An idler gear lies open on the back of a toy robot hand and carries motion from a sliding rack to the thumb. 100 a year, and it is seen from above.

Datum: its axis, and Z up from its underside.
- Teeth: module 1.25, 20° involute, addendum 1.1 mm.
- Rack: pitch line 16.25 mm from the axis. It moves 15 mm with up to 10 N.
- Thumb's gear: pitch radius 18.125 mm, centre 34.375 mm away.
- Recess: 36.2 mm across, floor at Z −0.3, with a raised pad at Z −0.1 out to 7.5 mm radius. The hand's back is at Z 2.4.
- Bearing: a blind 9.0 mm bore, floor at Z −5.9. From Z −3.2 down it widens at 45° to 12 mm. Two opposite keyways, 3.2 mm wide and 12.2 mm across, lead down into the wide part. They lie outside the gear's working swing of 53°.
- The gear must not lift out in use.

The rack's pitch line fixes the size: 2 × 16.25 / 1.25 = 26 teeth. They reach 17.35 mm, which leaves 0.75 mm to the recess's wall. The gear is 2.7 mm thick and ends just above the hand's back.

It turns on a hollow stub of 8.8 mm, with 0.2 mm of play in the bore and a wall of 1.6 mm. A screw in the middle would show and cost a part, so two lugs at the stub's end hold the gear down. They are 2.6 mm wide and 11.4 mm across. They pass down the keyways and then turn under the bore's 45° roof.

I print it in PLA, show face down with the stub upright. The face takes its finish from the bed. The lugs' slopes are at 45°, so they need no support and match the roof. The loads are small, and 30% infill is enough.

Two windows, four dimples and a few scored lines give the face the look of a machine part.

The part in build123d (millimetres):

```python
"""Big gear. Z = 0 on its underside, a tooth on +X."""

import cmath
import math
from build123d import *

LEAD = 0.3
MODULE, PRESSURE, ADDENDUM, DEDENDUM, THINNING = 1.25, 20, 1.1, 1.5, 0.08
GEAR_TEETH = 26
TOOTH_PITCH = MODULE * math.pi
GEAR_T = 2.7
STUB_D, STUB_L, STUB_BEARING, STUB_BORE = 8.8, 5.6, 3.3, 5.6  # a hollow stub
BAYONET_R, BAYONET_W, BAYONET_AIM = 5.7, 2.6, 110  # two lugs on the stub turn under a 45 degree roof in the bore
WINDOW_R, WINDOW_W, WINDOW_CORNER = (4.8, 11.3), 8.4, 1.2
DIMPLE_D, DIMPLE_H, DIMPLE_R, DIMPLES = 3, 1.6, 11.2, (0, -29, -142)
SCORE_W, SCORE_H = 0.8, 0.6
SCORES = [((3.4, 0), (8, 0)), ((3, -1.7), (5.6, -3.1)), ((-4.2, -3.3), (-6.2, -4.8)), ((7.2, 5.2), (9, 2.4))]
HIGH = (Align.CENTER, Align.CENTER, Align.MAX)


def outline(plane, *corners):
    """A closed outline, counter-clockwise through points (u, v) and round circles (u, v, r); a negative r is a hollow."""
    spots = [(complex(*c[:2]), c[2] if len(c) > 2 else 0) for c in corners]
    ahead = spots[1:] + spots[:1]
    normals = [(q - p) / abs(q - p) * cmath.exp(-1j * math.acos((r - s) / abs(q - p))) for (p, r), (q, s) in zip(spots, ahead)]
    uv = lambda c: (c.real, c.imag)
    with BuildSketch(plane) as sketch:
        with BuildLine():
            for (p, r), (q, s), before, n in zip(spots, ahead, normals[-1:] + normals, normals):
                if r:
                    sweep_by = math.copysign(cmath.phase(n / before if r > 0 else before / n) % math.tau, r)
                    ThreePointArc(uv(p + r * before), uv(p + r * before * cmath.exp(0.5j * sweep_by)), uv(p + r * n))
                Line(uv(p + r * n), uv(q + s * n))
        make_face()
    return sketch.sketch


def teeth(count, angles):
    """Involute teeth of a wheel of count teeth, on the given angles, with the root circle."""
    pitch_r, alpha = MODULE * count / 2, math.radians(PRESSURE)
    base_r, root_r, tip_r = pitch_r * math.cos(alpha), pitch_r - DEDENDUM, pitch_r + ADDENDUM
    involute = lambda a: math.tan(a) - a
    half = lambda r: (TOOTH_PITCH / 2 - THINNING) / (2 * pitch_r) + involute(alpha) - involute(math.acos(min(base_r / r, 1)))
    radii = [root_r + (tip_r - root_r) * k / 5 for k in range(6)]
    flank = [(r * math.cos(half(r)), r * math.sin(half(r))) for r in radii]
    other = [(x, -y) for x, y in flank]
    with BuildSketch() as tooth:
        with BuildLine():
            Spline(other)
            ThreePointArc(other[-1], (tip_r, 0), flank[-1])
            Spline(flank)
            Polyline(flank[0], (root_r - 1, 0), other[0])
        make_face()
    with BuildSketch() as wheel:
        Circle(root_r)
        for angle in angles:
            add(tooth.sketch, rotation=angle)
    return wheel.sketch


(apex, base), corner, r = WINDOW_R, WINDOW_CORNER, STUB_D / 2
with BuildPart() as lugs:
    revolve(outline(Plane.XZ, (0, -STUB_L), (BAYONET_R - LEAD, -STUB_L), (BAYONET_R, LEAD - STUB_L), (BAYONET_R, r - BAYONET_R - STUB_BEARING), (r, -STUB_BEARING), (0, -STUB_BEARING)), Axis.Z)
    Box(3 * BAYONET_R, BAYONET_W, STUB_L, align=HIGH, rotation=(0, 0, BAYONET_AIM), mode=Mode.INTERSECT)
with BuildPart() as gear:
    extrude(teeth(GEAR_TEETH, [k * 360 / GEAR_TEETH for k in range(GEAR_TEETH)]), GEAR_T, dir=(0, 0, 1))
    for s in (1, -1):
        extrude(outline(Plane.XY, (0, s * (apex + corner), corner), (s * (WINDOW_W / 2 - corner), s * (base - corner), corner), (s * (corner - WINDOW_W / 2), s * (base - corner), corner)),
                GEAR_T, dir=(0, 0, 1), mode=Mode.SUBTRACT)
    with BuildSketch(Plane.XY.offset(GEAR_T)):
        with Locations((0, 0), *[Vector(DIMPLE_R, 0).rotate(Axis.Z, a) for a in DIMPLES]):
            Circle(DIMPLE_D / 2)
    extrude(amount=-DIMPLE_H, mode=Mode.SUBTRACT)
    with BuildSketch(Plane.XY.offset(GEAR_T)):
        for a, b in SCORES:
            SlotCenterPoint((Vector(a) + Vector(b)) / 2, b, SCORE_W)
    extrude(amount=-SCORE_H, mode=Mode.SUBTRACT)
    revolve(outline(Plane.XZ, (0, -STUB_L), (r - LEAD, -STUB_L), (r, LEAD - STUB_L), (r, 0), (0, 0)), Axis.Z)
    add(lugs.part)
    Cylinder(STUB_BORE / 2, STUB_L, align=HIGH, mode=Mode.SUBTRACT)

result = gear.part
```
